A plastic-bodied piston runs in an anodised 25 mm bore at up to 3 m/s, and this part keeps the two from touching. It sits on the piston between two shoulders 9.5 mm apart. The seat tapers from 20.7 to 21 mm in diameter. From the smaller end the way on is free, over a 17.9 mm shank. The thrust pulls off-centre, so each of the two positions carries up to 100 N sideways. The bore has a lengthwise slot, closed by a plastic band, and the part's leading edge presses that band back into place. It runs lightly greased at 0 to 60 °C and in damp air, and must not jam. Make 8,000 a year.

The load is small: 100 N on about 24.9 × 8.3 mm is 0.5 MPa. Acetal slides well at that pressure. What matters more is that plastic grows with warmth and damp.

The ring is therefore slit, and growth around it closes the gap instead of pressing on the bore. The slit is 2 mm wide and slants at 30 degrees. Over the ring's length it moves sideways by more than its own width, so no line along the bore is left without support.

The outside is 24.9 mm and the bore 21.15 mm. On the seat's thick end that leaves 0.25 mm of total play, which also covers the growth of the plastic piston below. At 9.3 mm long it floats between the shoulders. The outer edges have 0.5 mm chamfers, which lead the sealing band back without cutting it.

Bore and outside are turned from tube in one chucking, so the wall is even; the slit is milled last.

CAD program (build123d, mm):

```python
"""Wear ring."""

from build123d import *

BORE = 25
RING_SEAT_D, RING_SEAT_L = 21, 9.5
WEAR_RING_D, WEAR_RING_BORE, WEAR_RING_L = BORE - 0.1, RING_SEAT_D + 0.15, RING_SEAT_L - 0.2
SCARF_W, SCARF_ANGLE = 2, 30
UP = (Align.CENTER, Align.CENTER, Align.MIN)
CUT = Mode.SUBTRACT

with BuildPart() as ring:
    Cylinder(WEAR_RING_D / 2, WEAR_RING_L, align=UP)
    chamfer(ring.edges().filter_by(GeomType.CIRCLE), 0.5)
    Hole(WEAR_RING_BORE / 2)
    with Locations((-BORE / 2, 0, WEAR_RING_L / 2)):  # the scarf gap takes up its growth with warmth and damp
        Box(BORE / 2, SCARF_W, BORE, rotation=(SCARF_ANGLE, 0, 0), mode=CUT)

result = ring.part
```
